- Takes heat from a power converter to the wall of a sealed tube with the sea outside, and holds the converter up. Two share 150 W.
- Datum: the tube's axis.
- Tube: bore 149 mm, with a full-thickness land 22 mm wide for each shoe. A 6.6 mm hole goes through the wall at the lowest point of the land.
- A graphite foil 0.2 mm thick lies between shoe and tube. It needs about 2.5 MPa to conduct well.
- Converter: flat base 46 mm below the axis, 100 mm wide, with M4 threads 43 mm either side of the middle.
- The converter slides in lengthwise with its shoes on, raised 2 mm, and is then set down.
- Dry air inside; the sea outside may be at 25 °C.
- 200 a year.

The job is a short, thick path for 75 W and a firm press on the foil. I mill it from 22 mm 6061-T6, as wide as the land, and leave it bare, since it stays dry.

The sole is 70 mm wide and cut to a radius of 74.3 mm, the bore less the foil. An M6 thread in its middle takes a screw through the tube's wall. For 2.5 MPa on 69 × 21 mm of foil the screw must pull 3.6 kN, which an M6 can do. The thread is 12 mm deep in 28 mm of metal.

At the top, ears 5 mm thick reach out to 48 mm, so that M4 screws at 43 mm go up into the converter from below. Their roots have 4.2 mm fillets.

Two 15 mm bores lighten the block. They narrow the heat's path and add about 3 K at most.

The model, in FreeCAD:

```python
"""Heat shoe. A sealed screw draws it against the tube's wall, over dry graphite foil (2.5 MPa, 4 K for the converter's 150 W)."""

import math
import FreeCAD as App
import Part
from FreeCAD import Vector

PITCH = {2.5: 0.45, 3: 0.5, 4: 0.7, 5: 0.8, 6: 1, 8: 1.25, 10: 1.5, 12: 1.75, 14: 2, 16: 2}  # ISO metric coarse
TAP_DRILL = {2.5: 2.05, 3: 2.5, 4: 3.3, 5: 4.2, 6: 5, 8: 6.8, 10: 8.5, 12: 10.2, 14: 12, 16: 14}
CLEAR = {2.5: 2.8, 3: 3.4, 4: 4.5, 5: 5.5, 6: 6.6}
Y = Vector(0, 1, 0)
Z = Vector(0, 0, 1)
SIDES = (1, -1)


def rod(d, length, at, along=Z):
    return Part.makeCylinder(d / 2, length, at, along)


def drill_depth(d, depth):
    """A blind thread is drilled three pitches deeper."""
    return depth + 3 * PITCH[d]


TUBE_Z = 185
TUBE_D = 160
TUBE_WALL = 5.5
TUBE_BORE = TUBE_D - 2 * TUBE_WALL
TRAY_Z = 188
TRAY_T = 4
TRAY_UNDER = TRAY_Z - TRAY_T
CONVERTER = (100, 120, 45)
SHOE_T = 22
SHOE_HALF = 48
SHOE_SOLE = 35
SHOE_SCREW_X = 43
FOIL_T = 0.2
SHOE_TOP, SHOE_SEAT, SHOE_R, SHOE_WINDOW = TRAY_UNDER - CONVERTER[2] - TUBE_Z, 5, TUBE_BORE / 2 - FOIL_T, (18, 15)  # window: x, diameter
SHOE_FILLET = 4.2
DRAW_D, DRAW_DEPTH = 6, 12


def shoe_holes():
    tools = []
    for s in SIDES:
        tools.append(rod(CLEAR[4], SHOE_SEAT + 1, Vector(s * SHOE_SCREW_X, SHOE_TOP, 0), -Y))
        tools.append(rod(SHOE_WINDOW[1], SHOE_T + 1, Vector(s * SHOE_WINDOW[0], SHOE_TOP - 12, -SHOE_T / 2 - 0.5)))
    # the draw screw's blind thread, started 1 mm outside the curved sole
    start = Vector(0, -SHOE_R - 1, 0)
    tools.append(rod(DRAW_D, DRAW_DEPTH + 1, start, Y))
    tools.append(rod(TAP_DRILL[DRAW_D], drill_depth(DRAW_D, DRAW_DEPTH) + 1, start, Y))
    return tools


def shoe_plan():
    z = -SHOE_T / 2
    seat = SHOE_TOP - SHOE_SEAT
    sole = -math.sqrt(SHOE_R ** 2 - SHOE_SOLE ** 2)
    r = SHOE_FILLET
    bend = r * (1 - math.sqrt(0.5))
    flanks = []
    for s in SIDES:
        top = Vector(s * SHOE_HALF, SHOE_TOP, z)
        end = Vector(s * SHOE_HALF, seat, z)
        a = Vector(s * (SHOE_SOLE + r), seat, z)
        mid = Vector(s * (SHOE_SOLE + bend), seat - bend, z)
        b = Vector(s * SHOE_SOLE, seat - r, z)
        foot = Vector(s * SHOE_SOLE, sole, z)
        flanks.append([
            Part.LineSegment(top, end).toShape(),
            Part.LineSegment(end, a).toShape(),
            Part.Arc(a, mid, b).toShape(),
            Part.LineSegment(b, foot).toShape(),
        ])
    right, left = flanks
    top_edge = Part.LineSegment(Vector(SHOE_HALF, SHOE_TOP, z), Vector(-SHOE_HALF, SHOE_TOP, z)).toShape()
    sole_edge = Part.Arc(Vector(-SHOE_SOLE, sole, z), Vector(0, -SHOE_R, z), Vector(SHOE_SOLE, sole, z)).toShape()
    return Part.Face(Part.Wire([top_edge, *left, sole_edge, *reversed(right)]))


plan = shoe_plan()
thickness = SHOE_T
holes = shoe_holes()

plate = plan.extrude(Vector(0, 0, thickness))
for hole in holes:
    plate = plate.cut(hole)

result = plate.removeSplitter()
Part.show(result)
```
